This arm is one of a pair that forms the foot of a folding book stand and sets its slope; 4,000 a year. All positions run from its pivot, a 5 mm spring pin that must turn stiffly in the arm.

Two crossbars with 8 mm square tabs join the pair, at 11 and 128 mm. The free end stands on the table. A prop's end bar, with a hooked lip, drops onto the arm from above and pushes it toward the free end with up to 15 N. It must be held in at least four places between the crossbars, and lift out by hand toward the pivot. Folded, the arm lies along a board whose surface is 10.5 mm from the pivot's centre, and has 144 mm of free length. Forced fully open, it bears on an edge 18 mm from the pivot with 50 N at the far crossbar.

Five notches at 15 mm pitch, from 55 to 115 mm, fit between the two crossbars. Each is about 6.6 mm deep. The flank toward the free end stands at 60° and takes the prop's push; the other rises at about 32°, so the bar slides out over it. Roots and crests have 1 mm radius.

The arm is laser-cut from 8 mm birch plywood, which makes the notches and the square tab slots in one pass. The slots are 8.15 mm, with 0.15 mm for glue. The eye is drilled to 5.0 mm to grip the spring pin.

A width of 20 mm with round ends clears the board by 0.5 mm, and the 148 mm length ends 6 mm inside the room. Behind a notch at least 13 mm of wood is left. The forced stop bends it most at the first root: 50 × 73 / (8 × 13² / 6) = 16 MPa, under half of what birch plywood bears.

The model, in FreeCAD:

```python
"""Notched arm, drawn upside down: the notched edge, on top in use, faces -Y. Each notch has its steep flank toward the free end."""

import FreeCAD as App
import Part
from FreeCAD import Vector

PLY = 8  # set to each batch as measured: the slots follow it
ARM_W = 20
TAB_W = 8
FIT = 0.15  # play of the glued tabs
PIN_D = 5
FOOT_L = 128
FOOT_BARS = (11, FOOT_L)
NOTCHES, NOTCH_PITCH, FIRST_NOTCH = 5, 15, 55
NOTCH_DEPTH, STEEP_RUN, NOTCH_R = 7, 4, 1


def arm(length, bars):
    """A round-ended link with its eye at the origin and a slot for each crossbar."""
    r = ARM_W / 2
    z = -PLY / 2
    wire = Part.Wire([
        Part.LineSegment(Vector(0, -r, z), Vector(length, -r, z)).toShape(),
        Part.Arc(Vector(length, -r, z), Vector(length + r, 0, z), Vector(length, r, z)).toShape(),
        Part.LineSegment(Vector(length, r, z), Vector(0, r, z)).toShape(),
        Part.Arc(Vector(0, r, z), Vector(-r, 0, z), Vector(0, -r, z)).toShape(),
    ])
    link = Part.Face(wire).extrude(Vector(0, 0, PLY))
    slot_l, slot_w = PLY + FIT, TAB_W + FIT
    for at in bars:
        link = link.cut(Part.makeBox(slot_l, slot_w, PLY, Vector(at - slot_l / 2, -slot_w / 2, z)))
    return link.cut(Part.makeCylinder(PIN_D / 2, PLY, Vector(0, 0, z)))


edge = -ARM_W / 2
start = FIRST_NOTCH + STEEP_RUN - NOTCH_PITCH
end = start + NOTCHES * NOTCH_PITCH

# sawtooth outline, closed 1 mm outside the arm
outline = [(start, edge - 1)]
for i in range(NOTCHES):
    x = FIRST_NOTCH + i * NOTCH_PITCH
    outline += [(x + STEEP_RUN - NOTCH_PITCH, edge), (x, edge + NOTCH_DEPTH)]
outline += [(end, edge), (end, edge - 1), (start, edge - 1)]
profile = Part.makePolygon([Vector(x, y, -PLY / 2) for x, y in outline])
notches = Part.Face(profile).extrude(Vector(0, 0, PLY))

body = arm(FOOT_L, FOOT_BARS).cut(notches).removeSplitter()

notch_zone = App.BoundBox(
    FIRST_NOTCH - NOTCH_PITCH, edge - 1, -PLY,
    FOOT_BARS[1] - PLY, edge + NOTCH_DEPTH + 1, PLY,
)
corners = [
    e for e in body.Edges
    if e.BoundBox.ZLength > PLY / 2 and notch_zone.isInside(e.CenterOfMass)
]
result = body.makeFillet(NOTCH_R, corners)
Part.show(result)
```
